The piston for a 10 mm bore air cylinder, double-acting, 7 bar. Distances run rearward from its front face.

It fixes to a rod with a 4.97 mm shoulder at the datum, a 3.47 mm pilot 1.5 mm long, and an M3 stub that ends at 7.3 mm. It carries a double-acting seal, 10 x 7 x 1.5 mm, and a split guide ring, 10 x 8 x 2 mm. The ring takes 49 N sideways; the rod's other bearing is forward of the piston, and the longer the span the better. The piston itself must not rub.

A rubber stop ring, 9 mm outside, 4.8 mm inside and 2.5 mm thick, has to stay on its rear side. When that ring lands on the rear cover, anything behind it enters a hole 6 mm across and 2.2 mm deep, while the rubber gives up to 1 mm.

Landings reach 900 N. Quantity: 10,000 a year.

Two narrow grooves, a pilot and a small thread call for a metal that cuts cleanly, so the piston is turned from C360 brass. Lands, grooves, pilot and thread come from one chucking and run true together.

The disc is 9.7 mm across, 0.15 mm off the bore, so only the seal and the guide ring touch. Three 0.8 mm lands and grooves of 1.7 and 2.1 mm make it 6.2 mm thick. The guide ring goes behind the seal, where the span to the front bearing is longest. The seal groove is 7.05 mm across, which holds the seal snug.

Behind the disc, a 5 mm neck grips the rubber ring's 4.8 mm bore. A 5.6 mm collar, 0.6 mm long, keeps it on. With 1 mm of crush the collar goes 1.6 mm into the 2.2 mm hole, so metal never meets.

The pilot hole is 3.5 mm and the M3 thread runs from 2.7 mm out through the back, which takes the whole stub.

The model, in build123d:

```python
"""Piston. The rod's shoulder bears on the front face, z = 0."""

from build123d import *

BORE = 10
STROKE = 20
OVERTRAVEL = 0.4  # keeps the stroke at 20 +1/0 with every piece at its limit
TRAVEL = STROKE + OVERTRAVEL
M3 = (3, 0.5, 2.5)
THREAD_MOUTH = 0.2
GUIDE_PLAY = 0.06
PISTON_PLAY = 0.3  # only the guide ring and the seal touch the bore
LEAD_IN = 0.3
BODY_L = 38
SPIGOT_L = 3.2
ROD_SIZE = 5
PISTON_D = BORE - PISTON_PLAY
LAND = 0.8
SEAL_GROOVE_D, SEAL_GROOVE_W = 7.05, 1.7  # stretches the seal snug, and squeezes it 8%
GUIDE_T = 1
GUIDE_GROOVE_D, GUIDE_GROOVE_W = BORE - GUIDE_PLAY - 2 * GUIDE_T, 2.1
SEAL_AT = LAND + SEAL_GROOVE_W / 2
GUIDE_AT = 2 * LAND + SEAL_GROOVE_W + GUIDE_GROOVE_W / 2
DISC_T = 3 * LAND + SEAL_GROOVE_W + GUIDE_GROOVE_W
BUMPER_T = (BODY_L - TRAVEL - 2 * SPIGOT_L - DISC_T) / 2
NECK_D = ROD_SIZE
COLLAR_D, COLLAR_L = 5.6, 0.6
PISTON_L = DISC_T + BUMPER_T + COLLAR_L
PILOT_D = 3.5
PILOT_DEPTH = 2.7


def half_section(points):
    """Sketch through (radius, z) points, to revolve about Z."""
    with BuildSketch(Plane.XZ) as section:
        with BuildLine():
            Polyline(*points, close=True)
        make_face()
    return section.sketch


def piston_outline():
    """(radius, z) from the front face, without the grooves: disc, neck, and the collar that keeps the rear bumper."""
    r, neck_end = PISTON_D / 2, DISC_T + BUMPER_T
    return [(r - LEAD_IN, 0), (r, LEAD_IN), (r, DISC_T - LEAD_IN), (r - LEAD_IN, DISC_T), (NECK_D / 2, DISC_T), (NECK_D / 2, neck_end),
            (COLLAR_D / 2, neck_end), (COLLAR_D / 2, PISTON_L - LEAD_IN), (COLLAR_D / 2 - LEAD_IN, PISTON_L)]


with BuildPart() as piston:
    revolve(half_section([
        *piston_outline(), (M3[0] / 2 + THREAD_MOUTH, PISTON_L), (M3[0] / 2, PISTON_L - THREAD_MOUTH),
        (M3[0] / 2, PILOT_DEPTH), (PILOT_D / 2, PILOT_DEPTH), (PILOT_D / 2, LEAD_IN), (PILOT_D / 2 + LEAD_IN, 0)]), Axis.Z)
    with BuildSketch(Plane.XZ):
        for at, d, width in ((SEAL_AT, SEAL_GROOVE_D, SEAL_GROOVE_W), (GUIDE_AT, GUIDE_GROOVE_D, GUIDE_GROOVE_W)):
            with Locations((d / 2, at)):
                Rectangle(BORE - d, width, align=(Align.MIN, Align.CENTER))
    revolve(axis=Axis.Z, mode=Mode.SUBTRACT)

result = piston.part
```
